37 times a year we close a robot's left upper arm with a rear cover. Datum: the shoulder's swing axis (y, to the rear), z up the arm, x outward.

The front cover is given, and the two must match at y = 0. It is a tube of 45 mm radius that runs into a drum about the elbow's axis, 230 mm down: 51 mm radius in the middle, 37 at its ends 58 mm either way. Beyond x = 18 the drum belongs to the moving forearm. Pilots of 2.3 mm, 14 deep, wait at the seam at x = −20, z = −105 and x = 0, z = −168, for 2.9 × 16 tapping screws from behind.

The arm's metal side plate has its outer face at y = 26 and 9.3 mm holes there. Above, the arm swings as low as 10° from straight down under a round shoulder cover of 54 mm radius. That cover's underside slopes 16° down toward the torso. Leave a vee of about 45° there, for fingers. The side plates, the shoulder's servo and a shutter that closes the shoulder cover's slot turn with the arm, and pass through this cover's upper end from x = −27 to 20 and out to y = 26.

The cover must follow a tube, a drum and a ball, and carry posts inside. Printing in PA12 powder gives all that without a tool, which suits 37 a year. It is then filled and painted. The wall is 2.5 mm.

Two 9 mm posts go through the side plate's holes to the seam. They step up to 13 mm at y = 26, so the cover sits on the plate. Heads sink to a 4 mm floor, and 12 mm of screw reach the front pilots.

The tube's upper end is hollowed to the shoulder cover's shape with the arm at its lowest, 10°, and stays 1.5 mm clear. It is open from x = −27.5 to 21 and out to y = 26.8, which clears plates, servo and shutter by at least 0.5 mm. On the torso side the flank is cut away at 40° to the arm's line. With the arm at 10° and the cover's slope of 16°, the vee is 90 − 40 + 10 − 16 = 44°.

At the elbow the drum stops at x = 17.25, which gives half of a 1.5 mm moving gap to the forearm's cover.

The model, in CadQuery:

```python
"""Left upper arm rear."""

import math
import cadquery as cq

ROLL_RANGE = (10, 85)
UPPER_ARM = 230
COVER_WALL, COVER_GAP = 2.5, 1.5
CAP_R, CAP_ROOT_R, CAP_ROOT_X = 54, 57, -61
ARMPIT_X, ARMPIT_ANGLE = -27, 40  # the arm's flank rises from the shutter here, and leans so far from the arm's line
UPPER_ARM_R = 45
UPPER_ARM_RIM = 34  # the tube ends so far under the shoulder, on a land of 1 round the cap
ELBOW_R, ELBOW_END_R, ELBOW_HALF, ELBOW_SEAM = 51, 37, 58, 18

LINK_Y = 21
LINK_T = 5
UPPER_BOSSES = [(-20, -105), (0, -168)]


def rods(d, spots, y, length):
    """Rods towards the rear, from the given y."""
    return cq.Workplane("XZ", origin=(0, y, 0)).pushPoints(spots).circle(d / 2).extrude(-length)


def cap_body(wall=0):
    """The shoulder cap: a bullet whose nose is centred on the roll axis. A negative wall gives the room that it needs."""
    r, root, x = CAP_R - wall, CAP_ROOT_R - wall, CAP_ROOT_X + wall
    flank = cq.Edge.makeTangentArc(cq.Vector(0, r, 0), cq.Vector(-1, 0.06, 0), cq.Vector(x, root, 0))
    return (
        cq.Workplane("XZ")
        .moveTo(x, 0)
        .lineTo(x, root)
        .threePointArc(flank.positionAt(0.5), (0, r))
        .threePointArc((r * math.sqrt(0.5), r * math.sqrt(0.5)), (r, 0))
        .close()
        .revolve(360, (0, 0, 0), (1, 0, 0))
    )


def barrel_body(wall=0):
    """The elbow's barrel, about the x axis."""
    r, end, half = ELBOW_R - wall, ELBOW_END_R - wall, ELBOW_HALF - wall
    return (
        cq.Workplane("XZ")
        .moveTo(-half, 0)
        .lineTo(-half, end)
        .threePointArc((0, r), (half, end))
        .lineTo(half, 0)
        .close()
        .revolve(360, (0, 0, 0), (1, 0, 0))
        .edges("%CIRCLE and (>X or <X)")
        .fillet(12 - wall)
    )


def tube_body(radius, length, wall=0):
    """An arm tube from the elbow up."""
    plane = cq.Plane((0, 0, -UPPER_ARM), (0, 1, 0), (0, 0, 1))
    return cq.Workplane(plane).circle(radius - wall).extrude(length)


FAR = 700
SCREW_BOSS, BOSS_SHOULDER, BOSS_FLOOR = 9, 13, 4

CAP_SLOT = LINK_Y + LINK_T + 1.5
SHUTTER_R = CAP_R - COVER_WALL - 1.2
ARMPIT = cq.Plane(
    (ARMPIT_X, 0, -math.sqrt(SHUTTER_R ** 2 - ARMPIT_X ** 2)),
    (0, 1, 0),
    (math.cos(math.radians(ARMPIT_ANGLE)), 0, -math.sin(math.radians(ARMPIT_ANGLE))),
)


def barrel_side(wall, outer):
    """The barrel's part on one side of its seam; a negative wall gives the room that it needs."""
    cut = ELBOW_SEAM + (COVER_GAP / 2 if outer else -COVER_GAP / 2) * (1 if wall == 0 else -1)
    side = cq.Workplane("YZ", origin=(cut, 0, 0)).rect(2 * FAR, 2 * FAR).extrude(FAR if outer else -FAR)
    return barrel_body(wall).intersect(side).translate((0, 0, -UPPER_ARM))


def upper_arm_body(wall=0):
    lowest = cap_body(-COVER_GAP - wall).rotate((0, 0, 0), (0, 1, 0), ROLL_RANGE[0])
    tube = tube_body(UPPER_ARM_R, UPPER_ARM - UPPER_ARM_RIM, wall).cut(barrel_side(-COVER_GAP - wall, True)).cut(lowest)
    tube = cq.Workplane(obj=max(tube.solids().vals(), key=lambda s: s.Volume()))
    flank = cq.Workplane(ARMPIT).workplane(offset=wall).rect(2 * FAR, 2 * FAR).extrude(FAR)
    return tube.intersect(flank).union(barrel_side(wall, False))


cover = upper_arm_body().cut(upper_arm_body(COVER_WALL))
cover = cover.cut(
    cq.Workplane("XY")
    .box(21 - (ARMPIT_X - 0.5), 2 * (CAP_SLOT - 0.7), 50, centered=(False, True, False))
    .translate((ARMPIT_X - 0.5, 0, -70))
)
cover = cover.intersect(cq.Workplane("XZ").rect(2 * FAR, 2 * FAR).extrude(-FAR))

# Bosses that meet at the seam, through the link's holes; the rear ones sink the screws' heads
bosses = (
    rods(SCREW_BOSS, UPPER_BOSSES, 0, 70)
    .union(rods(BOSS_SHOULDER, UPPER_BOSSES, LINK_Y + LINK_T, 40))
    .intersect(tube_body(UPPER_ARM_R, UPPER_ARM, COVER_WALL / 2))
)
cover = (
    cover.union(bosses)
    .cut(rods(3.2, UPPER_BOSSES, 0, BOSS_FLOOR))
    .cut(rods(6, UPPER_BOSSES, BOSS_FLOOR, 70))
)

result = cover
```
